- This part is the dry middle of a side pod on an underwater vehicle. It joins a lamp in front to a thruster behind, and fixes both to the hull.
- Datum: front end and pod axis. The thruster's plug seats 79 mm behind the lamp's plug.
- Both plugs are alike: flange 57 mm; land 53.45 mm across and 7.2 mm long, with a 48.9 × 2.62 O-ring 2.5 to 6.1 mm in; M50 × 1 thread from 9 to 14.5 mm in.
- Hull side: two sealed spacers, 22 mm across, with faces 26.5 mm from the pod's axis, centred 28 and 51 mm from the front. A hollow M10 × 1 screw reaches 5.5 mm past each face and brings wires.
- Inside: a gearmotor up to 32 mm across, with wires beside it.
- Sea at 0.75 MPa; thrust of about 6 N; knocks.
- Yearly need: 600.

Both ends need concentric seal bores and threads, so the tube is turned from 6061, then spot-faced and tapped on the mill, and anodised.

It is 57 mm outside, flush with the plugs, with a 43 mm bore that leaves 5.5 mm round the gearmotor for wires. Each mouth has a 53.6 mm seal bore outside the M50 thread, so the O-ring never crosses a thread. A flare to 55.4 mm leads it in. The wall at the seal is 1.7 mm: 0.75 × 57 / 3.4 = 13 MPa.

The spot faces are 22.4 mm across and 2 mm deep. They locate the spacers and leave 5 mm of wall, or five turns of M10 × 1. They start 16.8 mm from either end, just past the 16 mm threaded mouths.

Since both ports lie 28 mm from their nearer end, the tube is symmetrical. One part serves port and starboard, and can't be fitted the wrong way round.

The model, in FreeCAD:

```python
"""Pod tube. z runs aft along the pod's axis, with the front end at z = -73 and the rear end at z = 6; the hull lies on +x."""

import FreeCAD as App
import Part
from FreeCAD import Vector

EDGE = 0.3
MOUTH_FLARE, MOUTH_L = 1.8, 2.5  # a 20 degree lead-in that begins wider than the O-ring
POD_PORTS = (-45, -22)  # lamp wires, motor wires
SEAT_PLAY = 0.4
POD_D, POD_SEAT, POD_THREAD, POD_BORE, POD_FRONT, POD_REAR, POD_FLAT = 57, 53.6, 50, 43, -73, 6, 26.5
POD_SEAT_L, POD_THREAD_END, POD_MOUTH_L = 7.8, 14, 16
POD_RELIEF = POD_THREAD + 0.4
POD_OUT = [
    (POD_D - 2 * EDGE, POD_FRONT),
    (POD_D, POD_FRONT + EDGE),
    (POD_D, POD_REAR - EDGE),
    (POD_D - 2 * EDGE, POD_REAR),
]
POD_MOUTH = [
    (POD_SEAT + MOUTH_FLARE, 0),
    (POD_SEAT, MOUTH_L),
    (POD_SEAT, POD_SEAT_L),
    (POD_THREAD, POD_SEAT_L),
    (POD_THREAD, POD_THREAD_END),
    (POD_RELIEF, POD_THREAD_END),
    (POD_RELIEF, POD_MOUTH_L),
    (POD_BORE + 1, POD_MOUTH_L),
    (POD_BORE, POD_MOUTH_L + 0.5),
]
POD_IN = [(d, POD_FRONT + z) for d, z in POD_MOUTH] + [(d, POD_REAR - z) for d, z in reversed(POD_MOUTH)]
SPACER_D = 22
HOLLOW_D = 10


def half_section(outside, inside):
    """The face that a turned piece is revolved from, with its outlines as (diameter, z)."""
    points = [Vector(d / 2, 0, z) for d, z in outside + inside[::-1]]
    return Part.Face(Part.makePolygon(points + points[:1]))


pod = half_section(POD_OUT, POD_IN).revolve(Vector(0, 0, 0), Vector(0, 0, 1), 360)

# z points along +x, and x along +y
outward = App.Rotation(Vector(0, 1, 0), Vector(0, 0, 1), Vector(1, 0, 0))
for z in POD_PORTS:
    seat = Part.makeCylinder((SPACER_D + SEAT_PLAY) / 2, 5)
    seat.Placement = App.Placement(Vector(POD_FLAT, 0, z), outward)
    hole = Part.makeCylinder(HOLLOW_D / 2, 20)
    hole.Placement = App.Placement(Vector(POD_FLAT - 10, 0, z), outward)
    pod = pod.cut(seat).cut(hole)

result = pod
Part.show(result)
```
